Winch plates are bolted to a frame of slot profile, and the heads of the winch's own screws stick out 4.4 mm behind each plate. This part keeps the plate off the frame at a corner.

- It sits on an M8 screw, between the plate and the profile, and must centre itself on it well enough by hand.
- The profile's slot under it is 8.2 mm wide.
- The screw clamps with up to 10 kN. The profile bears 170 MPa.
- All four corners of a plate must stand equally high.
- At one corner it stands on a 5 mm gusset, beside corners that are 10 mm high.
- 130 are needed a year, for outdoor use.

The height follows from two neighbours. It must exceed 4.4 mm, and together with the 5 mm gusset it must make 10. So it is 5 mm, which leaves 0.6 behind the screw heads.

A ring turned from 16 mm 6061 bar is quick to make, and parting and facing on the lathe hold the height alike from piece to piece. The bore is 9 mm, a normal clearance for M8.

The outside has to bridge the slot. At 16 mm, with its edges broken, it leaves about 64 mm² on the two lands, so 10 kN presses on them with 156 MPa, under the profile's 170. The ring itself has 137 mm² and sees 73 MPa. Both outer edges are broken by 0.3 mm so that they don't dig into the profile.

CAD program (CadQuery, mm):

```python
"""Short spacer."""

import cadquery as cq

CLEARANCE = {3: 3.4, 4: 4.5, 5: 5.5, 6: 6.6, 8: 9.0}
SPACER_D = 16
SPACER_SHORT = 5

outside = SPACER_D
bore = CLEARANCE[8]
length = SPACER_SHORT
edge = 0.3

result = (
    cq.Workplane("XY")
    .circle(outside / 2)
    .circle(bore / 2)
    .extrude(length)
    .edges(cq.selectors.RadiusNthSelector(-1))
    .chamfer(edge)
)
```
